- Last gear in the lift of a combat robot's scoop; it turns 165 degrees with the scoop. One needed, as light as is sensible.
- Pinion: 12 teeth, module 3, 20 degrees, shifted out by 0.4 module, 18 mm wide. Centre distance 108 mm, ratio 5:1.
- Hub: 39.96 mm spigot and a 76 mm flange against the gear's inner face; four M8 threads on a 60 mm circle, at 45 degrees and every 90 from there.
- Angles are counter-clockwise, seen from outside.
- Two stop dogs sit on the inner face, each held by M8 screws at 52 and 69 mm radius, at 109.5 and 229.5 degrees.
- An M8 service bolt enters at 72 mm radius, at 49.5 and 329.5 degrees.
- Torque up to 330 N m, with shocks.
- The pinion covers the gear's inner face by 3 mm and reaches 15 mm outward from that face.

Sixty teeth give the ratio. The centre distance is the standard 108 mm, so this gear is shifted in by the same 0.4 module that the pinion is shifted out.

At 330 N m the teeth carry 330 / 0.09 = 3.7 kN. I use 42CrMo4, hobbed and then hardened, which keeps the face down to 10 mm. The wider pinion overlaps it on both sides. The blank is laser-cut, its rim, bore and main holes are milled in one set-up, and the 40 mm bore is ground after hardening.

Seven 33 mm windows at 59 mm radius take out about 0.47 kg. They follow a 40 degree pitch, and the two places left out carry the dogs. The windows leave 9.5 mm of rim below the tooth roots. The two lock holes, 8.5 mm, sit midway between windows. Hub and dog screws pass through 9 mm holes.

CAD program (build123d, mm):

```python
"""Lift gear."""

from math import acos, cos, degrees, pi, radians, sin, tan
from build123d import *

LEFT = 1
CLEAR = {3.5: 4.0, 4: 4.5, 4.2: 4.5, 5: 5.5, 6: 6.6, 8: 9.0}
END_FLOAT = 0.2
PIVOT_Y, PIVOT_Z = -352, 188
LIFT_LOW, LIFT_HIGH = 0, 165  # from the lip just clear of the floor to the scoop upside down over the box
MODULE = 3
GEAR_TEETH = 60
GEAR_SHIFT, BACKLASH = 0.4, 0.15  # the pinion is shifted out and the gear in
PLATE_IN, PLATE_T = 70, 8
PLATE_OUT = PLATE_IN + PLATE_T
PIVOT_FLANGE_T = 3
THRUST_X = PLATE_OUT + PIVOT_FLANGE_T + END_FLOAT
GEAR_FLANGE_T = 13
GEAR_X = THRUST_X + GEAR_FLANGE_T
GEAR_T, GEAR_BORE, GEAR_PCD = 10, 40, 60
GEAR_WINDOW, GEAR_WINDOW_R, GEAR_WINDOW_STEP = 33, 59, 40
STOP_FACE = 22.5
STOP_T = 15
DOG_FACE = 15
DOG_SCREW_R = (52, 69)
LOCK_R, LOCK_ANGLE, LOCK_LIFTS, LOCK_HOLE = 72, -27.5, (0, 80), 8.5
DROOP = 3  # the arms lie this far under level when the lip is down


def spot(point, axis, turn=0):
    """A place whose z runs along the axis."""
    x_dir = (0, axis[0], 0) if abs(axis[0]) == 1 else (1, 0, 0)
    return Location(Plane(point, x_dir, axis)) * Rot(0, 0, turn)


def outward(side, x, y, z, turn=0):
    """A place x from the middle on that side, with its z pointing out and its y up."""
    return spot((side * x, y, z), (side, 0, 0), turn)


def polar(radius, angle):
    return radius * cos(radians(angle)), radius * sin(radians(angle))


def circle_of(place, pcd, count, start=45):
    return [place * Pos(*polar(pcd / 2, start + 360 * k / count)) for k in range(count)]


def within(frame, places):
    """Places in the robot, as the piece that stands at frame sees them."""
    return [frame.inverse() * place for place in places]


SCOOP = Pos(0, PIVOT_Y, PIVOT_Z) * Rot(DROOP, 0, 0)
GEAR_AT = SCOOP * outward(LEFT, GEAR_X, 0, 0)
GEAR_SCREWS = circle_of(GEAR_AT * Pos(0, 0, GEAR_T), GEAR_PCD, 4)
DOG_ANGLES = (LIFT_LOW - 90 - STOP_FACE - DOG_FACE, LIFT_HIGH - 90 + STOP_FACE + DOG_FACE)
DOGS_AT = [outward(LEFT, GEAR_X - STOP_T, PIVOT_Y, PIVOT_Z, angle) for angle in DOG_ANGLES]
DOG_SCREWS = [at * Pos(radius, 0, STOP_T + GEAR_T) for at in DOGS_AT for radius in DOG_SCREW_R]
LOCK_HOLES = [outward(LEFT, GEAR_X + GEAR_T, PIVOT_Y, PIVOT_Z) * Pos(*polar(LOCK_R, LOCK_ANGLE + lift)) for lift in LOCK_LIFTS]
BELOW = (Align.CENTER, Align.CENTER, Align.MAX)


def drill(places, d, depth):
    """Holes down the -z of each place."""
    with Locations(*places):
        Cylinder(d / 2, depth, align=BELOW, mode=Mode.SUBTRACT)


def clearance(places, d, depth):
    drill(places, CLEAR[d], depth)


def gear_tip_radius(teeth, shift):
    return MODULE * (teeth / 2 + 1 + shift)


def gear_outline(teeth, shift):
    """Involute teeth of 20 degrees, with a tooth on +x."""
    pitch_r, pressure = MODULE * teeth / 2, radians(20)
    base_r, tip_r, root_r = pitch_r * cos(pressure), gear_tip_radius(teeth, shift), pitch_r - MODULE * (1.25 - shift)
    half = (MODULE * (pi / 2 + 2 * shift * tan(pressure)) - BACKLASH) / 2 / pitch_r + tan(pressure) - pressure

    def flank(r):
        roll = acos(min(base_r / r, 1))
        return degrees(half - tan(roll) + roll)

    start = max(base_r, root_r)
    radii = [start + (tip_r - start) * (k / 5) ** 1.5 for k in range(6)]
    with BuildSketch() as outline:
        with BuildLine():
            for middle in [360 * k / teeth for k in range(teeth)]:
                for way in (-1, 1):
                    Spline(*[polar(r, middle + way * flank(r)) for r in radii])
                    if start > root_r:
                        Line(polar(root_r, middle + way * flank(start)), polar(start, middle + way * flank(start)))
                ThreePointArc(*[polar(tip_r, middle + way * flank(tip_r)) for way in (-1, 0, 1)])
                ThreePointArc(*[polar(root_r, middle + a) for a in (flank(start), 180 / teeth, 360 / teeth - flank(start))])
        make_face()
    return outline.sketch


with BuildPart() as gear:
    extrude(gear_outline(GEAR_TEETH, -GEAR_SHIFT), GEAR_T)
    Hole(GEAR_BORE / 2)
    clearance(within(GEAR_AT, GEAR_SCREWS + DOG_SCREWS), 8, GEAR_T)
    drill(within(GEAR_AT, LOCK_HOLES), LOCK_HOLE, GEAR_T)
    with Locations(*[polar(GEAR_WINDOW_R, DOG_ANGLES[1] - DROOP + GEAR_WINDOW_STEP * k) for k in (1, 2, 4, 5, 6, 7, 8)]):
        Hole(GEAR_WINDOW / 2)

result = gear.part
```
